Last gear and wheel-side shaft of a small gearmotor. Heights are from the housing's seam, along the output axis.
- Driven by a 13-tooth pinion, 11.25 mm away, between 4.85 and 7.75 mm; ratio 32:13, module 0.5, 20 degrees. The pinion has a profile shift of +0.25 module.
- A loose gear on the same axis ends at 5.05 mm.
- Housing floor from 8.0 to 9.4 mm, with a 6.6 mm bore to run in.
- Steel spindle from below: 2.5 mm round up to a shoulder at 6.6 mm, then 2 mm square up to 11.1 mm. It must turn with this part.
- Car wheel outside: needs a 5.4 mm shaft with flats 3.7 mm apart, its tip at 18.4 mm.
- 0.08 N m stalled; 4.3 N of wheel load at 28.3 mm; 200 rpm, greased.
- 40,000 a year.

Gear and shaft carry the same torque, so making them one piece removes a joint that could slip. Acetal suits both the teeth and the journal.

The wheel has 32 teeth and a 2.4 mm face, starting at 5.2 mm. The tooth force is 0.08 / 0.008 = 10 N, which puts 28 MPa into the mating pinion; a 1.6 mm face would make it 42 MPa.

Above the teeth an 8 mm collar stops 0.1 mm short of the housing floor and takes the thrust. A 6.4 mm journal runs in the bore. Where the flats begin, the wheel load bends the shaft with 4.3 x 18.7 = 80 N mm, or about 8 MPa with the square socket taken out.

The socket is 0.04 mm under the spindle's size, with ribs along the corners that grip if it comes out loose. It runs 0.3 mm past the spindle's tip, so the shoulder seats first. The gate lies in a well in the wheel's back, clear of the loose gear. The tip has a 1.8 mm hole, 5.5 mm deep.

The model, in CadQuery:

```python
"""Output gear. Last wheel and outboard shaft end in one; z = 0 is the housing's seam, and +z points to the car wheel."""

import math
import cadquery as cq

BOX_HALF = 9.4
BOX_WALL = 1.4
BOX_FLOOR = BOX_HALF - BOX_WALL
SHAFT_D, SHAFT_FLATS, SHAFT_TIP = 5.4, 3.7, 18.4  # the TT motor's two-flat shaft
SHAFT_HOLE_D, SHAFT_HOLE_L = 1.8, 5.5
BEARING_D, JOURNAL_PLAY, JOURNAL_END = 6.6, 0.2, BOX_HALF + 0.2
THRUST_D = 8
THRUST_T = 1.2
END_PLAY = 0.1
GRIP = 0.04  # interference of a pressed-on plastic part's walls
BITE, CRUSH_R = 0.1, 0.3  # its crush ribs stand this far into the shaft, and grip when the walls come out loose
MODULE, PRESSURE_ANGLE, BACKLASH = 0.5, 20, 0.08
WHEEL_TEETH = 32
PINION_SHIFT = 0.25
SPINDLE_D = 2.5
SQUARE = 2
SQUARE_L = 4.5
SOCKET_ROOM = 0.3
MIDDLE_FOOT, MIDDLE_L = -2, 8.6  # the steel spindle's round part: its foot and its length
OUTPUT_GEAR_Z = 5.2
OUTPUT_FACE = 2.4
GATE_R, GATE_WELL, GATE_STUB = 5.2, (2.2, 0.4), (0.9, 0.3)  # each wheel is gated in a well in its back, outside the thrust faces


def level(z):
    return cq.Workplane("XY", origin=(0, 0, z))


def polar(radius, angle):
    return radius * math.cos(angle), radius * math.sin(angle)


def two_flats(diameter, flats):
    return cq.Sketch().circle(diameter / 2).rect(diameter + 1, flats, mode="i").clean()


def half_tooth(teeth, shift, radius):
    """Half the angle that an involute tooth takes up at that radius."""
    pitch, angle = MODULE * teeth / 2, math.radians(PRESSURE_ANGLE)
    local = math.acos(min(1, pitch * math.cos(angle) / radius))
    at_pitch = (math.pi / 2 + 2 * shift * math.tan(angle)) / teeth - BACKLASH / (4 * pitch)
    return at_pitch + math.tan(angle) - angle - math.tan(local) + local


def gear_outline(teeth, shift, z):
    """Involute teeth, the first one pointing to +y."""
    pitch, angle = MODULE * teeth / 2, math.radians(PRESSURE_ANGLE)
    base, tip, root = pitch * math.cos(angle), pitch + MODULE * (1 + shift), pitch - MODULE * (1.25 - shift)
    start = max(base, root)
    middle = (start + tip) / 2

    def half(radius):
        return half_tooth(teeth, shift, radius)

    outline = level(z)
    for k in range(teeth):
        mid = math.pi / 2 + 2 * math.pi * k / teeth
        foot = polar(root, mid - half(root))
        outline = outline.lineTo(*foot) if k else outline.moveTo(*foot)
        if base > root:
            outline = outline.lineTo(*polar(base, mid - half(base)))
        outline = (
            outline.threePointArc(polar(middle, mid - half(middle)), polar(tip, mid - half(tip)))
            .lineTo(*polar(tip, mid + half(tip)))
            .threePointArc(polar(middle, mid + half(middle)), polar(start, mid + half(start)))
        )
        if base > root:
            outline = outline.lineTo(*polar(root, mid + half(root)))
    return outline.close()


def gate_well(z):
    """The hollow in a wheel's back, which lies on that z, round the stub that the torn gate leaves."""
    diameter, depth = GATE_WELL
    stub_d, stub_l = GATE_STUB
    well = cq.Solid.makeCone(diameter / 2, diameter / 2 - depth / 2, depth, cq.Vector(GATE_R, 0, z))
    stub = cq.Solid.makeCone(stub_d / 2, stub_d / 2 + 0.02, stub_l, cq.Vector(GATE_R, 0, z + depth - stub_l))
    return cq.Workplane(obj=well).cut(cq.Workplane(obj=stub))


def spindle_square(grip=0):
    """Section of the output spindle's ends: four flats on the round wire."""
    return cq.Sketch().circle((SPINDLE_D - grip) / 2).rect(SQUARE - grip, SQUARE - grip, mode="i").clean()


def output_stub(mouth, shoulder):
    """Thrust collar, journal and two-flat end of the output shaft toward +z; and its two hollows.
    The spindle's round middle enters at mouth and stops at shoulder, where the square socket begins. Ribs along the corners grip both."""
    thrust_face = BOX_FLOOR - END_PLAY
    collar = level(thrust_face - THRUST_T).circle(THRUST_D / 2).extrude(THRUST_T)
    journal = level(thrust_face).circle((BEARING_D - JOURNAL_PLAY) / 2).extrude(JOURNAL_END - thrust_face)
    shaft = (
        level(JOURNAL_END)
        .placeSketch(two_flats(SHAFT_D, SHAFT_FLATS))
        .extrude(SHAFT_TIP - JOURNAL_END)
        .faces(">Z")
        .edges()
        .chamfer(0.3)
    )
    stub = collar.union(journal).union(shaft)

    ribs = level(mouth).polarArray(SPINDLE_D / 2 - BITE + CRUSH_R, 45, 360, 4).circle(CRUSH_R).extrude(SHAFT_TIP)
    lead_in = cq.Solid.makeCone(SPINDLE_D / 2 + 0.3, SPINDLE_D / 2 - BITE - 0.05, 0.45, cq.Vector(0, 0, mouth))
    hollows = (
        level(shoulder)
        .placeSketch(spindle_square(GRIP))
        .extrude(SQUARE_L + SOCKET_ROOM)
        .union(level(mouth).circle((SPINDLE_D - GRIP) / 2).extrude(shoulder - mouth))
        .cut(ribs)
        .union(cq.Workplane(obj=lead_in))
        .union(level(SHAFT_TIP).circle(SHAFT_HOLE_D / 2).extrude(-SHAFT_HOLE_L))
    )
    return stub, hollows


wheel = gear_outline(WHEEL_TEETH, -PINION_SHIFT, OUTPUT_GEAR_Z).extrude(OUTPUT_FACE)
stub, hollows = output_stub(OUTPUT_GEAR_Z, MIDDLE_FOOT + MIDDLE_L)

result = wheel.union(stub).cut(hollows).cut(gate_well(OUTPUT_GEAR_Z))
```
